Grippers are bolted to the end of a 2 kg robot arm through an ISO 9409-1-50-4-M6 face, which must lie 19.5 mm in front of the last joint's hub (hub face z = 0). The hub is 61.97 mm across and 5.5 mm thick, with four M3 threads on a 55 mm circle at 22.5° from the x axis and a 3 mm pin at x = −27.5 that stands out 3 mm; on it sits a circuit board 41 mm across, which with its lead needs 11.2 mm of height, and a tool socket with an M8 × 1 stud, 8 mm long, must face sideways. The part also covers the joint back to the wrist's 70 mm end face at z = −23.5, without touching it, and carries there a 7.5 mm wide, 1.5 mm thick elastic seal that should lie flush; the joint gives 17 N m at peak, the load weighs 20 N, and 1,500 are needed a year.

Nearly every face is round about the joint axis, so the part is turned from 6061-T6 bar; the hole patterns and the side socket are then milled. Anodising protects the face against wear from tool changes.

The front has the standard's 63 mm spigot, 31.5 mm bore, four M6 threads and 6 mm pin hole. Behind it, a room 42 mm across and 11.5 mm deep takes board and lead. The centring bore is 6 mm deep, which leaves a 2 mm floor between the two.

A skirt with a 62 mm bore centres on the hub and runs back to z = −23, half a millimetre from the wrist. Its end is stepped to 67 mm, so the seal lies flush with the 70 mm outside.

Four M3 screws sit in counterbores reached from the front. At about 3.5 kN each and a friction of 0.15 they hold 4 × 3,500 × 0.15 × 0.0275 = 58 N m, against 17.

The model, in build123d:

```python
"""Tool flange. Here z = 0 is where the last joint's drive cartridge seats in the wrist; the hub's face lies at z = 58.5."""

import math
from dataclasses import dataclass
from build123d import *

FLANGE_FACE = 88
WRIST_D = 70
BAND_W = 7.5
BAND_T = 1.5
JOINT_GAP = 0.5  # between two links, under the band
ISO_D, ISO_H, ISO_PCD, ISO_BORE, ISO_BORE_DEPTH, ISO_M, ISO_PIN = 63, 7, 50, 31.5, 6, 6, 6
TOOL_HUB_D, TOOL_SCREW_PCD, TOOL_ROOM_D, TOOL_ROOM_DEPTH = 62, 55, 42, 8
TOOL_SOCKET_BACK = 13.5
CONNECTOR_THREAD = 8
SLIP = 0.03
LEAD_IN = 0.4
PITCH = {2: 0.4, 2.5: 0.45, 3: 0.5, 4: 0.7, 5: 0.8, 6: 1, 8: 1}
TAP_DRILL = {2: 1.6, 2.5: 2.05, 3: 2.5, 4: 3.3, 5: 4.2, 6: 5, 8: 7}
CLEARANCE = {2: 2.4, 2.5: 2.9, 3: 3.4, 4: 4.5, 5: 5.5}
DOWEL_D = 3
SPLINE_Z = 9
RING_T = 3
RETAINER_T = 5
ROLLER_PROUD = 1.5
ROTOR_BEARING = (15, 24, 5)  # 6802
STACK_Z = -4.5
CAM_HUB_L = 5
CIRCLIP_SLOT = 1.1
CIRCLIP_EDGE = 1.5
WAVE_WASHER_GAP = 0.7
BRAKE_L = 13
SHIELD_T = 0.76
PILLAR_L = 7
READER_GAP = 1.3
RING_FACE = READER_GAP - SHIELD_T - PILLAR_L
RING_STOP = 3.5
GUARD_T = 1.2
BOARD_T = 1.6
FLANGE_ANGLE = 22.5


@dataclass(frozen=True)
class Drive:
    """The sizes of one cartridge."""

    name: str
    gear: int  # frame size of the strain wave set
    pitch_d: float
    spline: tuple  # outside, width, bolt circle, screws
    cup: tuple  # length, room round it
    boss: tuple  # outside, thickness, bolt circle, screw
    cup_dowel_pcd: float
    roller: tuple  # crossed roller bearing: bore, outside, width, roller circle, roller
    seal: tuple
    pilot_d: float  # in the link
    nose_d: float
    retainer_pcd: float
    flange: tuple  # outside, bolt circle, screw, thickness of the link's seat ring
    output: tuple  # outside, thickness, bolt circle, screw, screws, the link's floor under the heads
    stator: tuple  # outside, stack, end winding, inside, bare rim, slots
    rotor: tuple  # outside, bore, poles
    body_d: float
    brake_d: float
    torque: tuple  # lasting and peak, at the joint: the motor's, less the losses in gear, seal and bearings, times the ratio
    ratings: tuple  # motor's torque and current, brake's torque

    @property
    def spline_front(self):
        return SPLINE_Z + self.spline[1]

    @property
    def cup_front(self):
        return SPLINE_Z + self.cup[0]

    @property
    def roller_z(self):
        return self.cup_front + RING_T

    @property
    def roller_front(self):
        return self.roller_z + self.roller[2]

    @property
    def nose_front(self):
        return self.roller_front - ROLLER_PROUD

    @property
    def retainer_seat(self):
        return self.roller_front + RETAINER_T - 2.7

    @property
    def output_z(self):
        return self.roller_front + RETAINER_T + JOINT_GAP + self.output[1]

    @property
    def floor_z(self):
        return self.output_z + self.output[5]

    @property
    def cam_front(self):
        return self.spline_front + CAM_HUB_L

    @property
    def shaft_front(self):
        return self.cam_front + CIRCLIP_SLOT + CIRCLIP_EDGE

    @property
    def stack_back(self):
        return STACK_Z - self.stator[1]

    @property
    def wall_z(self):
        return math.floor(self.stack_back - self.stator[2] - 1.2)

    @property
    def housing_back(self):
        return self.wall_z - ROTOR_BEARING[2] - WAVE_WASHER_GAP

    @property
    def brake_back(self):
        return self.housing_back - BRAKE_L

    @property
    def shaft_back(self):
        return self.brake_back + RING_STOP

    @property
    def tube_back(self):
        return self.brake_back + RING_FACE + GUARD_T

    @property
    def board_back(self):
        return self.brake_back - SHIELD_T - PILLAR_L - BOARD_T


SMALL = Drive("Small", 14, 35.56, spline=(50, 6, 44, 6), cup=(24.5, 37), boss=(23, 3, 17, 3), cup_dowel_pcd=18.5, roller=(25, 41, 8, 32.7, 3),
              seal=(30, 37, 4), pilot_d=50, nose_d=54, retainer_pcd=47.5, flange=(60, 55, 2.5, 7), output=(44, 4.5, 36, 3, 6, 4),
              stator=(45, 8, 3.2, 30, 1.5, 18), rotor=(29.2, 21.5, 20), body_d=49.6, brake_d=47, torque=(6.5, 17), ratings=(0.16, 2, 0.25))


@dataclass(frozen=True)
class Joint:
    """Where a cartridge sits. seat: its frame in the link that holds it; origin: the next link's origin there; face: the link's end, from the seat."""

    name: str
    drive: Drive
    seat: Plane
    origin: tuple
    face: float
    barrel: float
    band: float = BAND_W

    @property
    def out(self):
        """The cartridge's frame in the link that it drives."""
        return Plane(self.seat.origin - Vector(self.origin), self.seat.x_dir, self.seat.z_dir)

    @property
    def spigot_d(self):
        return self.barrel - 2 * BAND_T


J6 = Joint("J6", SMALL, Plane((0, 10, 0), (1, 0, 0), (0, 1, 0)), (0, 0, 0), 35, WRIST_D)
TOOL_FACE = FLANGE_FACE - J6.seat.origin.Y  # from the seat of J6


def polar(pcd, count, start=0):
    turns = (math.radians(start + 360 * k / count) for k in range(count))
    return [(pcd / 2 * math.cos(t), pcd / 2 * math.sin(t)) for t in turns]


def front(z):
    return Plane.XY.offset(z)


def back(z):
    """A face that looks toward -z. Its y runs the other way."""
    return Plane((0, 0, z), (1, 0, 0), (0, 0, -1))


def radial(radius, angle, z):
    way = Vector(1, 0, 0).rotate(Axis.Z, angle)
    return Plane(way * radius + Vector(0, 0, z), (0, 0, 1), way)


def outline(profile):
    """Radius and z of each corner of a turned profile, whose rows are (diameter, z) or (diameter, z, chamfer)."""
    corners, points = [Vector(row[0] / 2, row[1]) for row in profile], []
    for k, (row, here) in enumerate(zip(profile, corners)):
        if len(row) > 2:
            points += [here + (near - here).normalized() * row[2] for near in (corners[k - 1], corners[(k + 1) % len(corners)])]
        else:
            points.append(here)
    return [(p.X, p.Y) for p in points]


def section(profile):
    return Face(Wire.make_polygon([(r, 0, z) for r, z in outline(profile)]))


def turned(profile, frame=Plane.XY):
    return frame * Solid.revolve(section(profile), 360, Axis.Z)


@dataclass
class Holes:
    """Equal holes at points of a face. depth is that of the full diameter; kind is drill, tap, ream or flat (a flat bottom); above: how far out the tool starts to cut."""

    name: str
    face: Plane
    points: list
    d: float
    depth: float
    kind: str = "drill"
    above: float = 0

    @property
    def drill_d(self):
        return TAP_DRILL[self.d] if self.kind == "tap" else round(self.d - 0.1, 1) if self.kind == "ream" else self.d

    @property
    def drill_depth(self):
        return self.depth + (2 * PITCH[self.d] if self.kind == "tap" else 0.8 if self.kind == "ream" else 0)

    @property
    def point(self):
        return 0 if self.kind == "flat" else 0.3 * self.drill_d

    def places(self, z=0):
        return [self.face.location * Pos(x, y, z) for x, y in self.points]

    def cutters(self):
        tapped = [(self.d, -self.depth), (self.drill_d, -self.depth), (self.drill_d, -self.drill_depth)]
        profile = [(0, self.above), (self.d, self.above), *(tapped if self.kind == "tap" else [(self.d, -self.drill_depth)])]
        cutter = turned(profile + [(0, -self.drill_depth - self.point)])
        return [place * cutter for place in self.places()]


def drill(holes):
    for group in holes:
        add(group.cutters(), mode=Mode.SUBTRACT)


TOOL_DOWEL = [(-TOOL_SCREW_PCD / 2, 0)]


def tool_flange_profile():
    start, edge, step, room = J6.face + JOINT_GAP, J6.face + BAND_W, TOOL_FACE - ISO_H, TOOL_FACE - TOOL_ROOM_DEPTH
    return [(0, room), (TOOL_ROOM_D, room), (TOOL_ROOM_D, SMALL.floor_z, LEAD_IN), (TOOL_HUB_D, SMALL.floor_z), (TOOL_HUB_D, start, 0.6),
            (J6.spigot_d, start, LEAD_IN), (J6.spigot_d, edge), (WRIST_D, edge, 0.3), (WRIST_D, step, 2), (ISO_D - SLIP, step), (ISO_D - SLIP, TOOL_FACE, 0.6),
            (ISO_BORE, TOOL_FACE, 0.6), (ISO_BORE, TOOL_FACE - ISO_BORE_DEPTH), (0, TOOL_FACE - ISO_BORE_DEPTH)]


TOOL_SOCKET = radial(WRIST_D / 2 - 0.8, 90, TOOL_FACE - TOOL_SOCKET_BACK)
TOOL_SCREW_SEAT = SMALL.floor_z + 11


def tool_flange_holes():
    face, screws = front(TOOL_FACE), polar(TOOL_SCREW_PCD, 4, FLANGE_ANGLE)
    return {"face": [Holes("ISO 9409 threads", face, polar(ISO_PCD, 4, 45), ISO_M, 9, "tap"),
                     Holes("ISO 9409 pin hole", face, [(0, -ISO_PCD / 2)], ISO_PIN, 7, "ream"),
                     Holes("screw holes", face, screws, CLEARANCE[3], TOOL_FACE - SMALL.floor_z + 0.5),
                     Holes("counterbores", face, screws, 6, TOOL_FACE - TOOL_SCREW_SEAT, "flat")],
            "back": [Holes("hub dowel hole", back(SMALL.floor_z), TOOL_DOWEL, DOWEL_D + SLIP, 3.6, "ream")],
            "side": [Holes("socket seat", TOOL_SOCKET, [(0, 0)], 10.5, 0, "flat", 2),
                     Holes("socket thread", TOOL_SOCKET, [(0, 0)], 8, CONNECTOR_THREAD + 1.5, "tap"),
                     Holes("wire way", TOOL_SOCKET, [(0, 0)], TAP_DRILL[8], 14.5)]}


with BuildPart() as flange:
    revolve(section(tool_flange_profile()), Axis.Z)
    for holes in tool_flange_holes().values():
        drill(holes)

result = flange.part
```
